A servo motor of 40 N m, 110 N m at peak, and 2,000 rpm drives a hardened 72-tooth spur gear of module 3, pressure angle 20°, at three to one; the axes are 144 mm apart. Distances count from the motor's flange face. Its shaft is 35 mm in diameter, has a shoulder at 9 mm and ends at 79 mm, with a key 10 x 8 x 56 mm; a screw in its end, with a 50 mm washer under its head, will hold the pinion. The gear's teeth lie between 51 and 79 mm when new, and over the years are shifted up to 10 mm toward the motor. Pinion and motor go in together through a 114.3 mm hole. The pair runs both ways in an oil bath. Twenty pinions are needed yearly.

Three to one against 72 teeth gives 24, with a pitch diameter of 72 mm and 78 mm over the tips, which passes the hole. The gear's teeth may lie anywhere from 41 to 79 mm, so the pinion's run from 40 to 80 mm and always cover them.

At peak the tooth force is 110 / 0.036 = 3.06 kN, or 36 N/mm² over 28 mm of contact and module 3. The key presses on the hub with 6.3 kN over 46 x 3 mm, 46 MPa.

A 56 mm hub fills the space back to the shoulder. The total length of 71 mm puts the end face 1 mm past the shaft, so the end screw clamps the pinion and not the shaft.

31CrMoV9 is hobbed, then nitrided, which hardens the flanks with little distortion, so they need no grinding. Only the bore is ground. Teeth are thinned by 0.08 mm for running play.

CAD program (build123d, mm):

```python
"""Pinion. z = 0 is the hub's end on the shaft's shoulder, 9 mm from the motor's flange face; z runs away from the motor."""

from math import acos, cos, degrees, pi, radians, sin, tan
from build123d import *

KEY = {35: (10, 8, 5, 3.3), 40: (12, 8, 5, 3.3)}  # DIN 6885 by shaft: width, height, depth in shaft and in hub
UP = (0, 0, 1)
SHARP = (0, 0)
BREAK = (0.5, 0.5)
EDGE = (1, 1)
PRESSURE_ANGLE = 20
SPUR_MODULE = 3
PINION_TEETH = 24
SPUR_BACKLASH = 0.08
PINION_W = 40
PINION_L = 71
GEAR_HUB_D = 56
MOTOR_SHAFT = (35, 79)


def polar(r, angle):
    return r * cos(radians(angle)), r * sin(radians(angle))


def section(points, plane=Plane.XZ):
    """A closed outline; a third number rounds that corner."""
    with BuildSketch(plane) as sketch:
        with BuildLine():
            Polyline(*[p[:2] for p in points], close=True)
        make_face()
        for u, v, r in [p for p in points if len(p) == 3]:
            fillet(sketch.vertices().sort_by_distance((u, v, 0))[0], r)
    return sketch.sketch


def ring(r0, r1, z0, z1, mode=Mode.ADD):
    revolve(section([(r0, z0), (r1, z0), (r1, z1), (r0, z1)]), Axis.Z, mode=mode)


def profile(z0, *steps, bore=False):
    """The outline (radius, z) of a shaft or bore from z0 on. Each step: diameter, up to z, and the chamfers at its start and end, if any."""
    points, way = [], 1 if bore else -1
    for d, z1, *edges in steps:
        first, last = edges or (SHARP, SHARP)
        points += [(d / 2 + way * first[0], z0), (d / 2, z0 + first[1]), (d / 2, z1 - last[1]), (d / 2 + way * last[0], z1)]
        z0 = z1
    return list(dict.fromkeys(points))


def turned(outside, inside=(), grooves=()):
    """Revolves a piece between its outlines, and cuts its grooves."""
    axis = [(0, outside[k][1]) for k in (0, -1)]
    revolve(section([*outside, *reversed(inside or axis)]), Axis.Z)
    for d, root, z0, z1 in grooves:
        ring(d / 2, root / 2, z0, z1, Mode.SUBTRACT)


def block(xs, ys, zs, mode=Mode.ADD):
    with Locations((min(xs), min(ys), min(zs))):
        Box(*(abs(b - a) for a, b in (xs, ys, zs)), align=Align.MIN, mode=mode)


def keyway(d, length):
    width, _, _, depth = KEY[d]
    block((0, d / 2 + depth), (-width / 2, width / 2), (0, length), Mode.SUBTRACT)


def gear_section(module, teeth, backlash, past):
    """The section of an involute spur gear, a tooth on +x; its tips reach so far past the blank."""
    r = module * teeth / 2
    base = r * cos(radians(PRESSURE_ANGLE))
    tip, root = r + module + past, r - 1.25 * module
    foot = max(root, base)

    def half(q):
        roll = [tan(a) - a for a in (acos(base / r), acos(base / max(q, base)))]
        return degrees(pi / teeth / 2 - backlash / 2 / r + roll[0] - roll[1])

    edges = []
    for k in range(teeth):
        a, b = k * 360 / teeth, (k + 1) * 360 / teeth
        for side in (-1, 1):
            edges.append(Edge.make_three_point_arc(*[polar(q, a + side * half(q)) for q in (foot, r, tip)]))
            if foot > root:
                edges.append(Edge.make_line(*[polar(q, a + side * half(q)) for q in (root, foot)]))
        edges.append(Edge.make_three_point_arc(*[polar(tip, a + side * half(tip)) for side in (-1, 0, 1)]))
        edges.append(Edge.make_three_point_arc(*[polar(root, c) for c in (a + half(root), (a + b) / 2, b - half(root))]))
    return Face(Wire(edges))


def gear_faces(teeth, width, length, bore):
    """The blank of a spur gear: hub, then rim."""
    return (profile(0, (GEAR_HUB_D, length - width, BREAK, SHARP), (SPUR_MODULE * (teeth + 2), length, EDGE, EDGE)),
            profile(0, (bore, length, EDGE, EDGE), bore=True))


def spur_gear(teeth, width, length, bore):
    turned(*gear_faces(teeth, width, length, bore))
    extrude(gear_section(SPUR_MODULE, teeth, SPUR_BACKLASH, past=0.2), amount=length, dir=UP, mode=Mode.INTERSECT)
    keyway(bore, length)


with BuildPart() as pinion:
    spur_gear(PINION_TEETH, PINION_W, PINION_L, MOTOR_SHAFT[0])

result = pinion.part
```
